A hand lever charges a spring through a camshaft, and I need the toothed wheel between them. The lever swings 50° a pull. Six full pulls must turn the shaft 254°; after that the lever must swing idly. Once the spring is released, the shaft runs on to the end of its turn; if it stops up to 80° short, the lever must still pick it up.

The lever's pawl is 6.35 thick with a tip radius of 0.9. It pivots 39 from the shaft's axis and works between radii 23 and 26. The shaft's end is 15.97 in diameter with two flats 12.94 apart, and stands 6.15 beyond their shoulder; a washer and screw close it. Seen from the washer, the shaft turns clockwise, and angles count that way from 9 o'clock. At the start of its turn the flats lie level, above and below the axis; the resting pawl pivots at 192.5° and must meet its first tooth at 238°. Between pulls a second pawl, on a wheel of its own, holds the shaft, after letting it slip back by 3.7°. Torque reaches 20 N m. Greased, indoors, 1,000 a year.

Six pulls for 254° means 42.3° each, leaving 7.7° of the swing. The shaft's slip between pulls takes 3.7° of that, so 4° is left for the pawl to drop in. A pitch of 360/34 = 10.6° gives exactly four teeth a pull.

Only 29 of the 34 teeth are cut. The rest is a plain land at the tip radius, which comes under the pawl when the shaft reaches 254°, so the lever then idles. Eight spare teeth beside the land pick up a shaft that has stopped short.

Tips are at radius 26 and roots at 23. Root corners of 0.85 let a cutter of about 1.6 mm finish them. At 20 N m the pawl pushes with 20 / 0.0245 = 0.8 kN, on an edge that must stay sharp, so I use 42CrMo4, milled and then hardened. The wheel is 6.35 thick, 0.2 more than the shaft's end, so the washer clamps it. Its bore has flats 13 apart. They would also let the wheel go on half a turn out, with the land in the wrong place, so a 5 mm hole marks the flat that is on top at the start of the turn.

The model, in build123d:

```python
"""Ratchet. The shaft's axis is x, and the washer bears on the face at x = 0. Angles run from y toward z, with the shaft at the start of its turn."""

from build123d import *

def polar(radius, angle):
    return Vector(radius, 0).rotate(Axis.Z, angle)


LEVER_T = 6.35
ZERO = Vector(0, 0)
FOOT_X = 538
AXLE_D = 16
STROKES, TEETH, STROKE_TEETH, SPARE_TEETH = 6, 34, 4, 8  # the spare ones pick up a cam that has stopped short
TOOTH, TOOTH_TIP, TOOTH_ROOT, ROOT_R, FIRST_TOOTH, RATCHET_FLATS = 360 / TEETH, 26, 23, 0.85, 238, 13


def side(x=0):
    return Plane.YZ.offset(x)


def discs(plane, d, *centres):
    with BuildSketch(plane) as sketch:
        with Locations(*(centres or [ZERO])):
            Circle(d / 2)
    return sketch.sketch


def flatted(plane, d, across):
    with BuildSketch(plane) as sketch:
        Circle(d / 2)
        Rectangle(d + 1, across, mode=Mode.INTERSECT)
    return sketch.sketch


def outline(plane, *corners):
    """A polygon; a third number rounds that corner."""
    corners = [Vector(corner) for corner in corners]
    points = [Vector(corner.X, corner.Y) for corner in corners]
    anticlockwise = sum(a.cross(b).Z for a, b in zip(points, points[1:] + points[:1])) > 0
    with BuildSketch(plane) as sketch:
        Polygon(*(points if anticlockwise else points[::-1]), align=None)
        for point, corner in zip(points, corners):
            if corner.Z:
                fillet(sketch.vertices().sort_by_distance(point)[0], corner.Z)
    return sketch.sketch


def sector(plane, inner, outer, start, end):
    with BuildSketch(plane) as sketch:
        Polygon(ZERO, *(polar(2 * outer, start + (end - start) * k / 3) for k in range(4)), align=None)
        Circle(outer, mode=Mode.INTERSECT)
        Circle(inner, mode=Mode.SUBTRACT)
    return sketch.sketch


def pierce(sketch):
    extrude(sketch, 2 * FOOT_X, both=True, mode=Mode.SUBTRACT)


teeth = range(STROKE_TEETH * (1 - STROKES), SPARE_TEETH + 1)

corners = [corner for k in teeth for corner in (polar(TOOTH_ROOT, FIRST_TOOTH + TOOTH * k) + Vector(0, 0, ROOT_R), polar(TOOTH_TIP, FIRST_TOOTH + TOOTH * k))]
land = [FIRST_TOOTH + TOOTH * k for k in (teeth[-1], teeth[0] - 1 + TEETH)] if len(teeth) < TEETH else []
with BuildPart() as part:
    extrude(outline(side(), *corners, *[polar(TOOTH_TIP, end) for end in land[1:]]), LEVER_T)
    if land:
        extrude(sector(side(), AXLE_D, TOOTH_TIP, *land), LEVER_T)
    pierce(flatted(side(), AXLE_D, RATCHET_FLATS))
    pierce(discs(side(), 5, (0, 13)))

result = part.part
```
